A rack power strip has a metre-long earthed aluminium channel as its housing. Wires and live solder tails hang above the channel's floor, and a loose strand must not reach the metal. Design the insulation for the floor.

- Floor: 991 mm long, flat, 31 mm wide between the screw ports at its sides.
- An earth stud stands on the centre line 9.5 mm from one end. Its ring terminal reaches 23.5 mm from that end and needs bare metal.
- Live parts lie between 35 and 900 mm from the same end; the lowest tail hangs about 9 mm above the floor.
- Withstands 1500 V AC and does not feed a flame.
- Stays put when a chain of wired modules slides in above it.
- 20,000 a year.

Only a thin sheet is needed, since it has to insulate and carries nothing. I use flame-retardant polycarbonate film, 0.25 mm thick, with adhesive on its back so that the incoming wires cannot drag it along. Even at a cautious 15 kV/mm the film holds 3.75 kV, well over the test voltage.

It is 28 mm wide, which leaves 1.5 mm to the port on either side for sticking it in by hand. At 931 mm long and centred, it starts 30 mm from each end. That clears the earth terminal by 6.5 mm and still runs under every live part. Being symmetrical, it can go in either way round.

The outline is a plain rectangle with 2 mm corners, which are less likely to lift than sharp ones. A steel-rule die cuts it from the web in one stroke.

The model, in OpenSCAD:

```openscad
// Liner.

$fn = 96;

RIB_PITCH = 2.5;
RIBS = 5;
PLAIN_CAP_L = 17;
INLET_L = 37;
BREAKER_L = 21;
SURGE_L = 60;
C13_PITCH = 30;
C19_L = 60;
BLANK_L = 63.5;
PER_ROW = 11;
ROW_L = PER_ROW * C13_PITCH;
RIBBED_CAP_L = RIBS * RIB_PITCH;
LENGTH = PLAIN_CAP_L + INLET_L + BREAKER_L + SURGE_L + ROW_L + C19_L
       + ROW_L + C19_L + BLANK_L + RIBBED_CAP_L;
LINER_L = LENGTH - 60;
LINER_W = 28;
LINER_R = 2;
LINER_T = 0.25;

module liner() {
    linear_extrude(LINER_T)
        offset(r = LINER_R)
            square([LINER_L - 2 * LINER_R, LINER_W - 2 * LINER_R], center = true);
}

liner();
```
